Fixed in the handle of a rope descender, this part pushes a pawl that opens the brake. If the handle is pulled too far, it must let the pawl fold. Plan from the handle's pivot, at rest; heights from the handle's floor.

- Pivot pin: 6.94 mm. The body's back is at 6.0 mm.
- Handle: a 10 mm seat round the pivot and a 5 mm seat at (15.2, 1.5), both 2.5 mm deep or a little more, with mouths countersunk 0.5 mm. Torque 24 N m.
- Stop pin in the body: 6 mm, 12.5 mm out at 199°. It must limit the handle to 110° clockwise.
- Pawl: 0.1 to 5.9 mm high. Its flat end runs from (−2.5, 5.8) to (−3.2, 14.7), less a 3.5 mm round on the lower corner and a 3 mm round on the upper, and is pushed to the right with 2.35 kN. The pawl's pin, at (16.5, 12.5), swings about (−5.1, 24).
- The push should pass the pawl's pin at about 90° of handle, and later, not never, when the grease is thin.
- 4,000 a year; wet and gritty.

A round lobe keeps pushing cleanly while pawl and handle turn at different rates. Its centre is 9.5 mm from the pivot at 155° and its radius 5 mm. On 5.8 mm of the pawl's flat, 2.35 kN gives 0.418 × √(404 × 210,000 / 5) ≈ 1,700 MPa of contact stress, and more on its corner. That calls for hard steel: 420 stainless, milled from flat bar, hardened to 55 HRC and ground on bore and top.

Behind the crest the lobe falls away. Had it stayed round about the pivot, a dry pawl would just sit on it; this way the push keeps moving past the pawl's pin as the handle goes on.

An ear on the other side carries a 4.94 mm peg. With the 9.94 mm spigot as centre, the peg takes the torque: 24,000 / 15.3 = 1.6 kN, about 80 MPa in shear. The notch between ear and lobe runs round the stop pin and ends the travel at 0 and 110°, so the handle needs no stop of its own.

The model, in FreeCAD:

```python
"""Drive cam. The origin is on the pivot's axis, 7 mm below the handle's floor (DRUM_FLOOR)."""

from math import cos, degrees, hypot, radians, sin

import FreeCAD as App
import Part
from FreeCAD import Vector


def polar(radius, angle, about=Vector(0, 0, 0)):
    return about + Vector(radius * cos(radians(angle)), radius * sin(radians(angle)), 0)


BACK = 13
GAP = 0.3
END_PLAY = 0.1
PLAY = 0.06
EDGE_R = 2
PEG_D = 5
HANDLE_TRAVEL = 110
PIVOT_D = 7
DRUM_FLOOR = 7
THROW, LOBE_ANGLE, LOBE_R, SPIGOT_D, SPIGOT_END, PEG_ROOT_R = 9.5, 155, 5, 10, 4.5, 0.5
LOBE_BACK = 195  # the way the lobe's back faces: it falls away behind the crest, so that a dry pawl folds too
EAR = [(0, 0, 0), (-3, -11, 0), (7.5, -11.1, 0), (24.4, 5.2, 3.7), (11.2, 5.2, 2), (11.2, 0, 2)]
EAR_PEG = (15.2, 1.5)
STOP_R = 12.5
STOP_ANGLE = 199
STOP_D = 6
PAWL_TOP = BACK - END_PLAY
THICKNESS = PAWL_TOP - DRUM_FLOOR
MID = (DRUM_FLOOR + PAWL_TOP) / 2


def prism(wire, bottom, height):
    """A wire drawn at z = 0, made solid from that level up."""
    face = Part.Face(wire)
    face.translate(Vector(0, 0, bottom))
    return face.extrude(Vector(0, 0, height))


def polygon(points):
    return prism(Part.makePolygon(points + points[:1]), DRUM_FLOOR, THICKNESS)


def upright(plate):
    """The edges that run through the plate's thickness."""
    return [e for e in plate.Edges if abs(e.CenterOfMass.z - MID) < 0.01]


def nearest(edges, point):
    return min(edges, key=lambda e: e.CenterOfMass.distanceToPoint(point))


def rounded(corners):
    """A polygonal plate with a radius at each corner."""
    plate = polygon([Vector(x, y, 0) for x, y, _ in corners])
    for x, y, radius in corners:
        if radius:
            plate = plate.makeFillet(radius, [nearest(upright(plate), Vector(x, y, MID))])
    return plate


def arc_slot(radius, start, travel, pin, play=GAP):
    """A slot about the origin whose ends stop a pin after that travel."""
    spare = degrees(play / radius)
    first, last = start + spare, start + travel - spare
    middle = (first + last) / 2
    r = pin / 2 + play
    inner_first, inner_last = polar(radius - r, first), polar(radius - r, last)
    outer_first, outer_last = polar(radius + r, first), polar(radius + r, last)
    arcs = [
        Part.Arc(inner_first, polar(radius - r, middle), inner_last),
        Part.Arc(inner_last, polar(r, last + 90, polar(radius, last)), outer_last),
        Part.Arc(outer_last, polar(radius + r, middle), outer_first),
        Part.Arc(outer_first, polar(r, first - 90, polar(radius, first)), inner_first),
    ]
    return prism(Part.Wire([arc.toShape() for arc in arcs]), DRUM_FLOOR - 1, THICKNESS + 2)


# A lobe and an ear; the notch between them ends the handle's travel on the stop pin.
lobe = polar(THROW, LOBE_ANGLE)
back = polar(LOBE_R, LOBE_BACK, lobe)
floor = Vector(0, 0, DRUM_FLOOR)
cam = polygon([Vector(0, 0, 0), lobe, back, polar(STOP_R, LOBE_BACK + 90, back), Vector(0, -STOP_R, 0)])
cam = cam.multiFuse([
    Part.makeCylinder(SPIGOT_D / 2 + PEG_ROOT_R, THICKNESS, floor),
    Part.makeCylinder(LOBE_R, THICKNESS, lobe + floor),
    rounded(EAR),
]).removeSplitter()
inner = [e for e in upright(cam) if hypot(e.CenterOfMass.x, e.CenterOfMass.y) < SPIGOT_D / 2 + 2 * PEG_ROOT_R]
cam = cam.makeFillet(EDGE_R, inner)
cam = cam.cut(arc_slot(STOP_R, STOP_ANGLE, HANDLE_TRAVEL, STOP_D))
for angle in (STOP_ANGLE, STOP_ANGLE + HANDLE_TRAVEL):
    tip = polar(STOP_R + STOP_D, angle, Vector(0, 0, MID))
    cam = cam.makeFillet(0.5, [nearest(upright(cam), tip)])

# The spigot and the ear's peg, each with a rounded root
for at, d in (((0, 0), SPIGOT_D), (EAR_PEG, PEG_D)):
    cam = cam.fuse(Part.makeCylinder((d - PLAY) / 2, DRUM_FLOOR - SPIGOT_END, Vector(*at, SPIGOT_END)))
    cam = cam.makeFillet(PEG_ROOT_R, [nearest(cam.Edges, Vector(*at, DRUM_FLOOR))])

result = cam.cut(Part.makeCylinder(PIVOT_D / 2, 50))
Part.show(result)
```
